- Front end of an underwater grabber arm: it closes the dry tube, guides and seals the push rod, and carries two jaws.
- Datum: the tube's front end face, on the axis.
- Tube: 33.5 mm outside; bore 31.8 mm to 7.6 mm deep, 31.2 H8 from 8.5 to 15 mm; four M2 x 4 radial screws 6 mm in, wet.
- Tube seals: two O-rings, 28.5 x 1.5 mm.
- Jaw pivots: 17 mm each side, 21 mm ahead. Jaws with their washers are 10.4 mm thick; pins are 3.96 mm, with 18.15 mm from head to clip.
- A clevis 9 mm wide slides between the jaws; its back moves from 7 to 24 mm ahead.
- Rod 7.96 mm, with a bush 10.08 x 5 mm, X-ring 7.65 x 1.78 and snap-in wiper 8 x 12 x 2.
- Inside, a seal retainer of 26.7 mm diameter is held by two M2 screws on a 21 mm circle.
- Worst load: 1 kN rearward at each pivot; 1.5 MPa at proof. Sand and salt water.
- 1,500 a year.

Sealing wants a round part and the jaws want two forks, so the head is turned from 6061-T6, then milled, and hard anodised.

- **Ears:** the pivots lie outside the tube's radius, so a 17 degree cone flares out behind the ears, to 43 mm over both. Each fork has a 10.6 mm gap, 0.2 mm more than jaw and washers, between 3.7 mm cheeks. At 1 kN the pin presses them at 1,000/(2 x 3.7 x 3.96) = 34 MPa.
- **Middle:** the ears stand 20 mm apart at their roots, which clears the clevis.
- **Rod bore, from the sea inward:** a 1 mm lip that holds the wiper, a thin web, the bush seat, and an 11 mm gland that squeezes the X-ring by 15 per cent. The gland opens to the inside, so the ring is laid in, not forced through a bore.
- **Spigot:** two O-ring grooves inboard of the four blind screw holes.
- **Weight:** two inner pockets remove spare metal.

The model, in build123d:

```python
"""Head."""

from math import cos, dist, radians, sin, tan
from build123d import *

TUBE_D = 33.5
ENTRY_L = 7.6
HEAD_FLANGE = 3
LEAD_IN = 0.3
REGISTER_D = 31.75  # carries the tube under its screws
SPIGOT_D, SPIGOT_L, SPIGOT_LEAD = 31.15, 15, 0.4
GROOVE_D, GROOVE_W, GROOVES = 28.7, 2, (9.8, 12.8)  # 17% squeeze
SKIRT_BORE, SKIRT_FLOOR = 26.9, 8
POCKET_W, POCKET_R, POCKET_ARC, POCKET_ANGLE = 6.6, 9.9, 35, 45  # lighten the head between the screws
ROW, ROW_SCREWS = 6, 4
TUBE_SCREW_D = 2
TUBE_SCREW_TAP = 3.9
PITCH = {2: 0.4, 2.5: 0.45, 3: 0.5, 5: 0.8, 10: 0.75, 11: 0.75}
TAP_DRILL = {2: 1.6, 2.5: 2.05, 11: 10.2}
POINT = 0.3  # height of a 118 degree drill point, in diameters
CHIP_ROOM = 2  # pitches drilled past a blind thread
MOUTH = 0.2  # chamfer at a tapped hole
PIVOT_X, PIVOT_AHEAD = 17, 21
FLARE_ANGLE, FLARE_R = 17, 22.3
EAR_T, EAR_TOP, EAR_GAP, EAR_FLOOR = 18, 25, 10.6, 6.5
EAR_ROOT_X, EAR_KNEE, EAR_TIP_X = 10, 6, 12
EAR_OUTER_X, EAR_CORNER, EAR_BLEND = 22, 3.5, 4.2
LIP_D, LIP_T = 10.6, 1  # holds the wiper in
WIPER_D = 12
WIPER_GROOVE_L = 2.15
WEB_D, WEB_T = 8.4, 0.85  # between wiper and bush
ROD_BUSH_D = 10
ROD_BUSH_L = 5
GLAND_D, GLAND_L = 11, 2  # for an AS568-011 X-ring
WIPER_FLOOR = HEAD_FLANGE - LIP_T - WIPER_GROOVE_L
BUSH_FLOOR = WIPER_FLOOR - WEB_T
GLAND_FLOOR = BUSH_FLOOR - ROD_BUSH_L - GLAND_L
SMALL_BOLT_D, KEEPER_SCREW_R, KEEPER_TAP = 2, 10.5, 4.8
HEAD_POCKET_FLOOR = -1
PIN_HOLE = 4
ROW_ANGLES = [k * 360 / ROW_SCREWS for k in range(ROW_SCREWS)]


def chamfered(*corners):
    """A turned outline of (radius, z); a third number chamfers that corner."""
    points = []
    for k, corner in enumerate(corners):
        if len(corner) == 2:
            points.append(corner)
            continue
        r, z, size = corner
        for other in (corners[k - 1], corners[(k + 1) % len(corners)]):
            part = size / dist((r, z), other[:2])
            points.append((r + (other[0] - r) * part, z + (other[1] - z) * part))
    return points


def half_section(*corners):
    with BuildSketch(Plane.XZ) as section:
        with BuildLine():
            Polyline(*chamfered(*corners), close=True)
        make_face()
    return section.sketch


def spigot(shoulder, way):
    """From the shoulder over the register and the two O-ring grooves to the tip, and back along the skirt to its floor."""
    r, root = SPIGOT_D / 2, GROOVE_D / 2
    corners = [(REGISTER_D / 2, 0), (REGISTER_D / 2, ENTRY_L - LEAD_IN), (r, ENTRY_L)]
    for middle in GROOVES:
        corners += [(r, middle - GROOVE_W / 2), (root, middle - GROOVE_W / 2), (root, middle + GROOVE_W / 2), (r, middle + GROOVE_W / 2)]
    corners += [(r, SPIGOT_L, SPIGOT_LEAD), (SKIRT_BORE / 2, SPIGOT_L, LEAD_IN), (SKIRT_BORE / 2, SKIRT_FLOOR)]
    return [(radius, shoulder + way * s, *rest) for radius, s, *rest in corners]


def drill_depth(d, thread):
    return thread + CHIP_ROOM * PITCH[d]


def tapped_hole(d, thread):
    """A blind tapped hole that runs toward -z."""
    core, depth = TAP_DRILL[d] / 2, drill_depth(d, thread)
    with BuildPart() as hole:
        revolve(half_section((0, 0), (d / 2 + MOUTH, 0), (d / 2, -MOUTH), (d / 2, -thread), (core, -thread), (core, -depth), (0, -depth - 2 * core * POINT)), Axis.Z)
    return hole.part


def screw_row(z, radius):
    """Four places round the tube, each with its z pointing outward."""
    return [Rot(0, 0, angle) * Pos(radius, 0, z) * Rot(0, 90, 0) for angle in ROW_ANGLES]


def pair(radius, angle=0):
    x, y = radius * cos(radians(angle)), radius * sin(radians(angle))
    return [(x, y), (-x, -y)]


def pockets(count):
    """Curved pockets between the screws of a row."""
    with BuildSketch() as plan:
        for k in range(count):
            with BuildLine(mode=Mode.PRIVATE) as middle:
                CenterArc((0, 0), POCKET_R, 90 + POCKET_ANGLE + k * 360 / count - POCKET_ARC / 2, POCKET_ARC)
            SlotArc(middle.edge(), POCKET_W)
    return plan.sketch


ON_FLOOR = (Align.CENTER, Align.CENTER, Align.MIN)
FROM_REAR = (Align.CENTER, Align.MIN)
FLIP = Rot(180, 0, 0)
FLARE_END = (FLARE_R - TUBE_D / 2) / tan(radians(FLARE_ANGLE))


def flange_plan():
    """The round flange with the two ears' roots, seen along the tube."""
    with BuildSketch() as plan:
        Circle(TUBE_D / 2)
        Rectangle(3 * FLARE_R, EAR_T)
        fillet(plan.vertices().filter_by_position(Axis.X, -FLARE_R, FLARE_R), EAR_BLEND)  # the cutter's radius
    return plan.sketch


def ear_plan():
    """Both ears seen along their pins; y is the height above the shoulder."""
    with BuildSketch() as plan:
        Polygon((EAR_ROOT_X, 0), (EAR_OUTER_X, 0), (EAR_OUTER_X, EAR_TOP), (EAR_TIP_X, EAR_TOP), (EAR_ROOT_X, EAR_KNEE), align=None)
        fillet(plan.vertices().group_by(Axis.Y)[-1], EAR_CORNER)
        mirror(about=Plane.YZ)
    return plan.sketch


with BuildPart() as head:
    revolve(half_section(
        *spigot(0, -1)[::-1], (TUBE_D / 2, 0), (FLARE_R, FLARE_END), (FLARE_R, EAR_TOP), (LIP_D / 2, EAR_TOP),
        (LIP_D / 2, HEAD_FLANGE - LIP_T), (WIPER_D / 2, HEAD_FLANGE - LIP_T), (WIPER_D / 2, WIPER_FLOOR), (WEB_D / 2, WIPER_FLOOR),
        (WEB_D / 2, BUSH_FLOOR), (ROD_BUSH_D / 2, BUSH_FLOOR), (ROD_BUSH_D / 2, BUSH_FLOOR - ROD_BUSH_L),
        (GLAND_D / 2, BUSH_FLOOR - ROD_BUSH_L), (GLAND_D / 2, GLAND_FLOOR, LEAD_IN)), Axis.Z)
    with BuildSketch():  # the flare is left only behind the ears
        Circle(2 * FLARE_R)
        add(flange_plan(), mode=Mode.SUBTRACT)
    extrude(amount=EAR_TOP, mode=Mode.SUBTRACT)
    with BuildSketch(Plane.XY.offset(HEAD_FLANGE)):
        Circle(2 * FLARE_R)
        Rectangle(3 * FLARE_R, EAR_T, mode=Mode.SUBTRACT)
    extrude(amount=EAR_TOP, mode=Mode.SUBTRACT)
    with BuildSketch(Plane.XZ):
        with Locations((0, HEAD_FLANGE)):
            Rectangle(3 * FLARE_R, EAR_TOP, align=FROM_REAR)
        add(ear_plan(), mode=Mode.SUBTRACT)
    extrude(amount=EAR_T, both=True, mode=Mode.SUBTRACT)
    with Locations((0, 0, EAR_FLOOR)):  # the forks
        Box(3 * FLARE_R, EAR_GAP, EAR_TOP, align=ON_FLOOR, mode=Mode.SUBTRACT)
    with BuildSketch(Plane.YZ):  # their lead-in
        with Locations((0, EAR_TOP)):
            RegularPolygon(EAR_GAP / 2 + LEAD_IN, 4)
    extrude(amount=2 * FLARE_R, both=True, mode=Mode.SUBTRACT)
    with Locations(Plane.XZ.offset(EAR_T / 2)), Locations((PIVOT_X, PIVOT_AHEAD), (-PIVOT_X, PIVOT_AHEAD)):
        CounterSinkHole(PIN_HOLE / 2, PIN_HOLE / 2 + LEAD_IN, counter_sink_angle=90)
    with Locations(*screw_row(-ROW, REGISTER_D / 2)):
        add(tapped_hole(TUBE_SCREW_D, TUBE_SCREW_TAP), mode=Mode.SUBTRACT)
    with Locations(*[Pos(x, y, GLAND_FLOOR) * FLIP for x, y in pair(KEEPER_SCREW_R, POCKET_ANGLE)]):  # for the seal retainer
        add(tapped_hole(SMALL_BOLT_D, KEEPER_TAP), mode=Mode.SUBTRACT)
    extrude(Pos(0, 0, HEAD_POCKET_FLOOR) * pockets(2), -SPIGOT_L, mode=Mode.SUBTRACT)

result = head.part
```
